One of two side members under a slatted outdoor folding seat; 5,000 left-hand ones are made each year. The datum is the front hinge, with distances rearward and up. A steel plate on the inner face carries the hinge. It is held at 18.5 forward and 34.5 rearward, both 30 up, by sleeve nuts 8 mm thick with 17 x 2 heads on the outer side. A 12 mm cross rod passes at 158.8 rearward, 9.1 up. Below, a leg top of 16 mm radius turns about the hinge. Six slats lie on top at 53 mm pitch, with 13 mm gaps. From the rear they rise toward the front by -4, -4, 0, 4, 0 and -15°; the fifth is 43 up, centred 8 rearward. The front slat is 54 wide, the others 40. Plate face and upright are 27.4 mm apart. Loads reach 1,550 N at the hinge, mostly forward pull, and 1,760 N at the rod.

The rail has to pass over the leg top, so its underside is 17 mm above the hinge and only 26 mm of depth remains there. The forward pull acts about 30 mm below the middle of this neck: 1,550 N x 30 mm = 47 Nm, roughly 21 MPa with the direct pull, at its rear dowel hole. Teak 25 mm thick bears that and leaves 2.4 mm to the upright.

Behind the leg the underside sweeps down to give the rod wood all round. Its 12.2 mm hole sees 1,760 / (12 x 25) = 6 MPa. The top is a chain of flat lands, one a slat, blended under the gaps. Each land has a dowel hole and a screw hole from below. The sleeve nuts' holes lie under gaps, clear of those fixings, and their heads sink 2.5 mm, which keeps the whole gap to the upright free. Outline and cross holes are routed, the rest drilled in a jig.

The part in CadQuery (millimetres):

```python
"""Seat rail left."""

from math import cos, radians, sin, tan
import cadquery as cq

LEFT, RIGHT = -1, 1
EDGE_R = 2  # eased edges
CORNER_R = 2.5  # eased corners
LEG_W = 40
LONG_LEAN = 28  # of the upright, rearward from the vertical
SHORT_LEAN = 37
HINGE_AT = 150  # seat hinge, up the short leg from where it crosses the upright
LEG_TOP_R = 16  # the short leg tapers to a round top
GUIDE_AT = 146  # guide rod, up the upright from the same crossing
SLAT_W = 40
FRONT_SLAT_W = 54
SEAT_GAP = 13
SEAT_TILTS = (-4, -4, 0, 4, 0, -15)  # rear to front: how each slat rises toward the front
HINGE_SLAT, HINGE_SLAT_AT = 4, 8  # the level slat that lies over the hinge, and its middle behind the hinge
RAIL_T = 25
RAIL_TOP = 43  # over the hinge
RAIL_UNDER_ROD = 24  # from the guide rod to the corner that the underside sweeps round
RAIL_NOSE = 19  # depth at the front end
RAIL_TAIL = 28  # depth at the rear end
RAIL_FRONT_INSET = 10
RAIL_REAR_INSET = 1
RAIL_BLEND_R = 40  # between the lands of the slats
RAIL_SWEEP_R = 120  # of the underside
RUN_GAP = 1  # between leg top and rail
FIXING_PITCH = 20  # from screw to dowel
DOWEL_D = 6
DOWEL_L = 25
DOWEL_IN_SLAT = 10.5
WOOD_SCREW_D, WOOD_SCREW_L, WOOD_SCREW_IN_SLAT = 3.5, 30, 11.5
SHANK_HOLE = 3.7
HEAD_HOLE = 8
GLUE_ROOM = 1  # under the end of a dowel
DRILL_POINT = 118
M6, M8 = 6, 8
SLEEVE_D = {M6: 8, M8: 10}
NUT_HEAD = {M6: (17, 2), M8: (18, 2.3)}
SLEEVE_HOLE = {m: d + 0.2 for m, d in SLEEVE_D.items()}
NUT_SINK_D = {m: d + 1 for m, (d, _) in NUT_HEAD.items()}
PLATE_RISE = 30  # from the pivot to the two M6 screws
RAIL_SINK = 2.5
ROD_HOLE = 12.2


def polar(length, angle):
    return cq.Vector(length * cos(radians(angle)), length * sin(radians(angle)))


HINGE = polar(HINGE_AT, 90 + SHORT_LEAN)
GUIDE = polar(GUIDE_AT, 90 - LONG_LEAN)
RAIL_ROD = GUIDE - HINGE
SEAT_PITCH = SLAT_W + SEAT_GAP
SLAT_FIXINGS = [(SLAT_W - FIXING_PITCH) / 2, (SLAT_W + FIXING_PITCH) / 2]
SEAT_FIXINGS = [SLAT_FIXINGS[::-1]] + [SLAT_FIXINGS] * 5  # the rear slat is turned round, which keeps its screws from the rails' ends
DOWEL_DEPTH = DOWEL_L - DOWEL_IN_SLAT + GLUE_ROOM
HEAD_DEPTH = WOOD_SCREW_L - WOOD_SCREW_IN_SLAT  # of a screw's head under the slat
SINK_DEPTH = HEAD_DEPTH + HEAD_HOLE / 2 - WOOD_SCREW_D  # where its 90 degree seat begins
PLATE_SCREWS = [(HINGE_SLAT_AT + s * SEAT_PITCH / 2, PLATE_RISE) for s in (-1, 1)]  # under the gaps, clear of the slats' fixings
LAND_STEPS = [polar(SEAT_PITCH, 180 - tilt) for tilt in SEAT_TILTS]
LAND_START = cq.Vector(HINGE_SLAT_AT + SEAT_PITCH / 2, RAIL_TOP) - sum(LAND_STEPS[:HINGE_SLAT], cq.Vector())
LAND_JOINTS = [sum(LAND_STEPS[:i], LAND_START) for i in range(len(SEAT_TILTS))]
SEAT_LANDS = [cq.Plane(joint + polar(SEAT_GAP / 2, 180 - tilt), polar(1, 180 - tilt), polar(1, 90 - tilt)) for joint, tilt in zip(LAND_JOINTS, SEAT_TILTS)]
RAIL_SCREWS, RAIL_DOWELS = ([cq.Location(land) * cq.Location((d, 0, 0)) for land, d in zip(SEAT_LANDS, row)] for row in zip(*SEAT_FIXINGS))


def rounded_outline(points, radii):
    points = [cq.Vector(p) for p in points]
    outline = cq.Workplane("XY")
    for i, (corner, r) in enumerate(zip(points, radii)):
        back = (points[i - 1] - corner).normalized()
        ahead = (points[(i + 1) % len(points)] - corner).normalized()
        half = back.getAngle(ahead) / 2
        start = corner + back * (r / tan(half))
        middle = corner + (back + ahead).normalized() * (r / sin(half) - r)
        end = corner + ahead * (r / tan(half))
        outline = outline.lineTo(start.x, start.y) if i else outline.moveTo(start.x, start.y)
        outline = outline.threePointArc((middle.x, middle.y), (end.x, end.y))
    return outline.close()


def eased_board(outline, thickness):
    """A board lying on z = 0, with the edges of both faces eased."""
    return outline.extrude(thickness).faces("|Z").edges().fillet(EDGE_R)


def drilled_hole(depth):
    """What the dowel drill takes out below z = 0."""
    r = DOWEL_D / 2
    return (
        cq.Workplane("XZ")
        .polyline([(0, r), (0, -depth - r / tan(radians(DRILL_POINT / 2))), (r, -depth), (r, r)])
        .close()
        .revolve(360, (0, 0, 0), (0, 1, 0))
    )


def screw_hole():
    """Through a member from its far edge: a counterbore, the seat of the head, and the shank's hole up to the slat on z = 0."""
    head, shank = HEAD_HOLE / 2, SHANK_HOLE / 2
    return (
        cq.Workplane("XZ")
        .polyline([(0, 0), (0, -2 * LEG_W), (head, -2 * LEG_W), (head, -SINK_DEPTH), (shank, head - shank - SINK_DEPTH), (shank, 0)])
        .close()
        .revolve(360, (0, 0, 0), (0, 1, 0))
    )


def handed(part, side):
    """The rail is drawn for the right side, with the inner face on z = 0."""
    return part if side == RIGHT else part.mirror("XY", (0, 0, 0))


def rail_outline():
    rear = SEAT_LANDS[0].toWorldCoords((RAIL_REAR_INSET, 0, 0))
    front = SEAT_LANDS[-1].toWorldCoords((FRONT_SLAT_W - RAIL_FRONT_INSET, 0, 0))
    bends = [joint for joint, a, b in zip(LAND_JOINTS[1:], SEAT_TILTS, SEAT_TILTS[1:]) if a != b]
    over_leg = [(x, LEG_TOP_R + RUN_GAP) for x in (LAND_JOINTS[-1].x, SEAT_PITCH)]
    underside = [(front.x, front.y - RAIL_NOSE), *over_leg, (RAIL_ROD.x, RAIL_ROD.y - RAIL_UNDER_ROD), (rear.x, rear.y - RAIL_TAIL)]
    radii = [CORNER_R, *[RAIL_BLEND_R] * len(bends), CORNER_R, CORNER_R, *[RAIL_SWEEP_R] * 3, CORNER_R]
    return rounded_outline([rear, *bends, front, *underside], radii)


side = LEFT

rail = (
    eased_board(rail_outline(), RAIL_T)
    .faces(">Z")
    .workplane(origin=(0, 0, 0))
    .pushPoints(PLATE_SCREWS)
    .cboreHole(SLEEVE_HOLE[M6], NUT_SINK_D[M6], RAIL_SINK)
    .pushPoints([(RAIL_ROD.x, RAIL_ROD.y)])
    .hole(ROD_HOLE)
)
mid_rail = cq.Location((0, 0, RAIL_T / 2))
for place in RAIL_DOWELS:
    rail = rail.cut(drilled_hole(DOWEL_DEPTH).val().moved(mid_rail * place))
for place in RAIL_SCREWS:
    rail = rail.cut(screw_hole().val().moved(mid_rail * place))

result = handed(rail, side)
```
